A carrying hook and its cord are stowed on the front corner of a hip belt when not in use. Design the upright wall of their pouch; floor, lid and zip are separate.

- Datum: the wearer's middle, and the mid-line of the belt's front. The belt is 2 mm thick. It runs straight to 76 mm out, then curves back 40° at an 80 mm radius and runs 22 mm straight.
- A 1.5 mm thick strap lies on the belt under the seam.
- The hook is 55 mm tall, 90 mm long and 34 mm deep; its shank has a hand loop in front. The coiled cord is 58 mm across and 8 mm thick. Behind it lies its snap hook with a cleat, 58 mm tall, 30 mm wide and 13 mm deep.
- The belt's buckle is 10 mm thick. It stands 9.5 mm ahead of the datum between the belt's ends, and 11 mm where it lies over the belt. It must be able to slide out to 100 mm from the middle.
- Stay within 40 mm of the belt's front and 190 mm of the middle.
- Contents: about 0.1 kg. 4,000 a year.

The coil sets the height, 58 mm, and the hook's length sets the pouch's: 97 mm, from 72 to 169 mm out. A pouch that long would block the buckle if it were sewn flat on the belt. So the wall follows the belt only along its slanted straight and the first 18° of the curve. At 101 mm from the middle it steps forward to 12.5 mm ahead of the datum, then runs inward as a nose, under which the buckle slides. The nose's near face stands 12 mm ahead, and the buckle 11 mm once it lies over the belt, so it has 1 mm to spare. A nose at 11 mm would clear the buckle only between the belt's ends: over the belt its near face, 10.5 mm ahead, would rub by 0.5 mm. The front stands 23 mm ahead of the nose, which the hook needs as room. The designer of the floor and lid is asked to cut both to the same outline, with the nose at 12.5 mm and the front at 35.5 mm, as they hold the wall in shape.

The front stands 35.5 mm ahead of the belt, and the outer end reaches 22 mm behind its front, where the belt curves away and leaves room for the hook's shelf.

All this is one strip of 1 mm cloth, about 317 mm long, cut on a steel-rule die and folded round. Its end overlaps the start by 15 mm for the closing seam. Cloth lets the pouch lie flat when it is empty.

The part in CadQuery (millimetres):

```python
"""Hook pouch. The solid's origin is the middle of the strip's first end, on the belt's slanted straight, not the wearer's middle: x runs along the belt toward the buckle, y up, and z away from the belt."""

import math
import cadquery as cq

SHOE_R = 20
WEB_T = 1.5
CLOTH_T = 1
LAP_GAP = 0.1
BIND_T = 0.5
HEM = 15  # how far the pouch's end overlaps its start, for the closing seam
BELT_T = 2
BELT_BACK, BELT_TURN = 56, 25  # from the middle of the wearer's back the belt runs straight so far out, and turns so far round the shoe, a bar of the back frame
BELT_WAY = [(72.5, 90 - BELT_TURN, 70), (31, 50, 79), (22, 40, 79)]  # straight, bend, radius: from the shoe round to the front
STIFFENER_T = 1.5
POUCH_X, POUCH_OUT, POUCH_BACK, POUCH_H, POUCH_R = (72, 169), 35.5, 22, 58, 1.5  # its ends, and how far its front and its back corner lie from the belt's front
POUCH_SEAM, POUCH_STEP = 18, (101, 12.5)  # it lies on so many degrees of the belt's last bend, then steps out, so that the buckle can run in under its nose with 1 to spare


def tan(degrees):
    return math.tan(math.radians(degrees))


def along(degrees):
    """The unit vector of a heading, seen from above."""
    return cq.Vector(math.cos(math.radians(degrees)), math.sin(math.radians(degrees)), 0)


def strip(start, corners, end, thick):
    """The closed outline of a strip whose middle runs through corners (x, y, radius), each rounded."""
    up = cq.Vector(0, 0, 1)
    points = [start, *(cq.Vector(x, y, 0) for x, y, _ in corners), end]
    left, right = [], []
    for before, here, after, (_, _, radius) in zip(points, points[1:], points[2:], corners):
        come, go = (here - before).normalized(), (after - here).normalized()
        half = come.getAngle(go) / 2
        reach = radius * math.tan(half)
        centre = here + (go - come).normalized() * (radius / math.cos(half))
        for side, off in ((left, -thick / 2), (right, thick / 2)):
            first = here - come * reach + come.cross(up) * off
            last = here + go * reach + go.cross(up) * off
            middle = centre + (here - centre).normalized() * (first - centre).Length
            side.append((first, middle, last))

    across_start = (points[1] - start).normalized().cross(up) * (thick / 2)
    across_end = (end - points[-2]).normalized().cross(up) * (thick / 2)
    a, b, c, d = start - across_start, end - across_end, end + across_end, start + across_start
    wire = cq.Workplane("XY").moveTo(a.x, a.y)
    for first, middle, last in left:
        wire = wire.lineTo(first.x, first.y).threePointArc(middle, last)
    wire = wire.lineTo(b.x, b.y).lineTo(c.x, c.y)
    for first, middle, last in reversed(right):
        wire = wire.lineTo(last.x, last.y).threePointArc(middle, first)
    return wire.lineTo(d.x, d.y).close()


# the belt's middle seen from above, from the middle of the back round to the front
BELT_ROUND = [(BELT_BACK, BELT_TURN, SHOE_R + BIND_T + STIFFENER_T), *BELT_WAY]
here, heading = cq.Vector(0, 0, 0), 0
for straight, turn, radius in BELT_ROUND:
    last_flat, slant = here, heading
    here = here + along(heading) * straight
    here = here + (along(heading + turn - 90) - along(heading - 90)) * (radius + BELT_T / 2)
    heading += turn
FRONT_Y = here.y

# the pouch starts on the outside of the belt's last slanted straight
start = last_flat + along(slant - 90) * ((BELT_T + CLOTH_T) / 2 + WEB_T)
seam_r = BELT_WAY[-1][2] + BELT_T + WEB_T + CLOTH_T / 2
seam = start + along(slant) * (BELT_WAY[-1][0] + seam_r * tan(POUCH_SEAM / 2))
step_y = seam.y + (POUCH_STEP[0] - seam.x) * tan(slant + POUCH_SEAM)

# its end laps onto its start
bend_r = POUCH_R + CLOTH_T / 2
lap = start + along(slant - 90) * (CLOTH_T + LAP_GAP)
back_y = FRONT_Y - POUCH_BACK
lap_corner = cq.Vector(lap.x + (back_y - lap.y) / tan(slant), back_y, 0)
end = lap_corner + along(slant) * (bend_r * tan((180 - slant) / 2) + HEM)

corners = [
    (seam.x, seam.y, seam_r),
    (POUCH_STEP[0], step_y, bend_r),
    (POUCH_STEP[0], FRONT_Y + POUCH_STEP[1], bend_r),
    (POUCH_X[0], FRONT_Y + POUCH_STEP[1], bend_r),
    (POUCH_X[0], FRONT_Y + POUCH_OUT, bend_r),
    (POUCH_X[1], FRONT_Y + POUCH_OUT, bend_r),
    (POUCH_X[1], back_y, bend_r),
    (lap_corner.x, lap_corner.y, bend_r),
]

result = (
    strip(start, corners, end, CLOTH_T)
    .extrude(POUCH_H / 2, both=True)
    .translate((-start.x, -start.y, 0))
    .rotate((0, 0, 0), (0, 0, 1), -slant)
    .rotate((0, 0, 0), (1, 0, 0), -90)
)
```
